In the base cabinet of a slide staining machine, two fluid bottles stand on a shelf above a row of larger bottles. Design that shelf.

Datum: inner face of the right side frame, front face of the frame, and the level on which the bottles stand.

- Two bottles, each 88 mm wide, 175 mm deep and 3 kg full. Their centres are 104 and 199 mm from the side frame and their fronts 22 mm behind the frame's front. They slide in and out by hand.
- A vertical divider faces the side frame at 263 mm.
- Both walls have 5.5 mm holes for M5 screws, 17 mm below the bottle level, 40 and 240 mm behind the front. The screws go in from the far side of each wall.
- A bulkhead closes the space 300 mm behind the front.
- Caps of the bottles below reach to 39 mm under the bottle level.
- Spilt buffer, alcohol and cleaning agents.
- 400 a year.

Two walls 263 mm apart with screw holes below the bottle level suggest an inverted channel: a flat top with a flange turned down at each side. I cut and fold it from 3 mm stainless 304, which takes the spills without a coating that sliding bottles would scrape.

The load is small. With both bottles, 60 N, at mid-span, the moment is 60 × 263 / 4 = 3,945 N mm. On a section 283 mm wide and 3 mm thick that gives 9 MPa, and the top sags about 0.2 mm.

The flanges are 27 mm deep. That surrounds the screws at 17 mm and stays 12 mm above the caps underneath. Each flange has two 6.4 mm holes for M5 clinch nuts, because the screws arrive from outside and nobody can hold a loose nut under the shelf. The top is 283 mm long and stops 7 mm short of the bulkhead. Front and rear edges stay flat, so the bottles slide in without a lip.

CAD program (FreeCAD, mm):

```python
"""Upper shelf, in the machine's coordinates: x to the rear, y to the left, z up from the floor. The brief's datum lies at (70, -374, 442)."""

import FreeCAD as App
import Part
from FreeCAD import Vector

SHANK = {4: 5.4, 5: 6.4}  # holes for self-clinching nuts
FRAME_T = 3
FRAME_Y = 377
INSIDE_Y = FRAME_Y - FRAME_T
UPPER_Z = 442
BULKHEAD_X = 370
DIVIDER_Y = -108
UPPER_SCREWS = [(110, 425), (310, 425)]


def block(low, high, radius):
    """A box between two corners, its two top edges along x rounded."""
    box = Part.makeBox(*(high - low), low)
    edges = [e for e in box.Edges if e.BoundBox.XLength > 1 and abs(e.CenterOfMass.z - high.z) < 1e-3]
    return box.makeFillet(radius, edges)


outside = block(
    Vector(80, -INSIDE_Y, UPPER_Z - 27),
    Vector(BULKHEAD_X - 7, DIVIDER_Y - FRAME_T, UPPER_Z),
    2 * FRAME_T,
)
inside = block(
    Vector(80 - 1, -INSIDE_Y + FRAME_T, UPPER_Z - 27 - 1),
    Vector(BULKHEAD_X - 7 + 1, DIVIDER_Y - 2 * FRAME_T, UPPER_Z - FRAME_T),
    FRAME_T,
)
shelf = outside.cut(inside)

for x, z in UPPER_SCREWS:
    shelf = shelf.cut(Part.makeCylinder(SHANK[5] / 2, 2 * FRAME_Y, Vector(x, -FRAME_Y, z), Vector(0, 1, 0)))

result = shelf.removeSplitter()
Part.show(result)
```
